This upright joins the base of a laboratory positioner to the arm above it, and holds two horizontal drives square. Two are needed a year.

Datum: lower left front corner; x right, y back, z up.
- Below: the flat base, at z = 0.
- Front face, y = 0: the drives' mounting plate, from x = 37 to 245 and up to z = 138. It must sit square to the base.
- Top, z = 276: the foot of a 25 mm thick arm, from x = 0 to 132, its front flush with y = 0.
- Three 13 mm cable bundles need holding: one at the right edge, two along the top.
- The arm's drives push up or down with 424 N in all, 320 mm left of the left edge and 72 mm in front of the face.
- Stiffness and low mass both matter. The room is dry.

The wall must stay square and stiff, so I mill it from 6061-T6 plate, 275 × 276 × 25 mm, faced on both sides. The thickness matches the arm.

Two pockets in the back, each 100 × 150 and 15 deep, save 2 × 100 × 150 × 15 × 2.7 = 1.2 kg. They leave a 10 mm skin and 25 mm ribs. Bending from the offset thrust is 424 × 77 = 33 N m out of the wall's plane and 424 × (320 + 137.5) = 194 N m in it; the skin alone, 275 wide, would take them at 7 and 1.5 MPa, about 9 MPa together.

The pockets start 93 mm up, above the plate's four M8 threads, which go right through the full thickness. Four M8 threads hold the foot and three the arm.

Pressed 6 mm dowels locate the neighbours: two in the foot, two in the face and one in the top. The arm can still turn about its single dowel, so it is set flush with a straightedge against both front faces before its screws are tightened. Three M5 threads in the edges take the cable clips.

The model, in CadQuery:

```python
"""Wall."""

import math
import cadquery as cq

PITCH = {3: 0.5, 4: 0.7, 5: 0.8, 6: 1, 8: 1.25}
TAP_DRILL = {3: 2.5, 4: 3.3, 5: 4.2, 6: 5, 8: 6.8}
DOWEL_FIT = 0.02  # reamed under size to hold a dowel
LEAD_IN = 0.4
FRAME_DOWEL, FRAME_DOWEL_L = 6, 20
POSE = {"X": 0, "Y": 0, "Z": -8}  # each pair's way from mid-stroke
AXIS_H = 31
SADDLE_TOP = 16
ROD_T = 12
ROD_Z = AXIS_H + SADDLE_TOP
LEG_H = ROD_Z + ROD_T / 2  # of the leg's line of thrust above the actuator's seat
SEAT = 1  # depth of a locating seat
PLATFORM_Z = 232
Y_BALL_RISE = 22

PAIR_PLATE_T = 20
WALL_T = 25
DECK = PLATFORM_Z + Y_BALL_RISE - POSE["Z"] - LEG_H + SEAT  # the base's top
WALL_Y = LEG_H - SEAT + PAIR_PLATE_T
WALL_X, WALL_L, WALL_TOP = 320, 275, 486
WALL_POCKETS, WALL_POCKET_Z, WALL_POCKET = (395, 520), 378, (100, 150, 15)
BASE_R = 12
WALL_SCREWS = [(x - WALL_X, 0) for x in (345, 420, 490, 570)]
WALL_DOWELS = [(x - WALL_X, 0) for x in (380, 548)]
FOOT_SCREWS = [(x - WALL_X, 0) for x in (378, 408, 438)]
FOOT_DOWELS = [(340 - WALL_X, 0)]
X_PLATE_SCREWS = [(x - WALL_X, z - DECK) for x in (395, 545) for z in (238, 275)]
X_PLATE_DOWELS = [(x - WALL_X, 256 - DECK) for x in (430, 510)]
SIDE_CLIP_Z = 338
TOP_CLIPS = [(x - WALL_X, 0) for x in (530, 570)]
WALL_AT = cq.Vector(WALL_X, WALL_Y, DECK)


def tapped(face, points, m, depth):
    """Blind tapped holes, drilled three pitches deeper."""
    return (
        face.pushPoints(points).hole(m, depth)
        .pushPoints(points).hole(TAP_DRILL[m], depth + math.ceil(3 * PITCH[m]))
    )


def dowelled(face, points, d, depth):
    """Reamed holes with a lead-in chamfer, drilled deeper for the reamer's lead."""
    reamed = d - DOWEL_FIT
    return (
        face.pushPoints(points).cskHole(reamed, reamed + 2 * LEAD_IN, 90, depth)
        .pushPoints(points).hole(d - 0.2, depth + 2)
    )


wall = cq.Workplane("XY").box(WALL_L, WALL_T, WALL_TOP - WALL_AT.z, centered=False)
pockets = (
    cq.Workplane("XZ", origin=(0, WALL_T, 0))
    .pushPoints([(x - WALL_X, WALL_POCKET_Z - DECK) for x in WALL_POCKETS])
    .rect(*WALL_POCKET[:2])
    .extrude(WALL_POCKET[2])
    .edges("|Y")
    .fillet(BASE_R)
)
wall = wall.cut(pockets)

bottom = wall.faces("<Z").workplane(origin=(0, WALL_T / 2, 0))
wall = tapped(bottom, WALL_SCREWS, 8, 22)
wall = dowelled(wall, WALL_DOWELS, FRAME_DOWEL, FRAME_DOWEL_L / 2)

top = wall.faces(">Z").workplane(origin=(0, WALL_T / 2, 0))
wall = tapped(top, FOOT_SCREWS, 8, 20)
wall = dowelled(wall, FOOT_DOWELS, FRAME_DOWEL, FRAME_DOWEL_L / 2)
wall = tapped(wall, TOP_CLIPS, 5, 11)

side = wall.faces(">X").workplane(origin=(0, WALL_T / 2, SIDE_CLIP_Z - DECK))
wall = tapped(side, [(0, 0)], 5, 11)

front = wall.faces("<Y").workplane(origin=(0, 0, 0))
wall = front.pushPoints(X_PLATE_SCREWS).hole(8, WALL_T)
wall = dowelled(wall, X_PLATE_DOWELS, FRAME_DOWEL, FRAME_DOWEL_L / 2)

result = wall
```
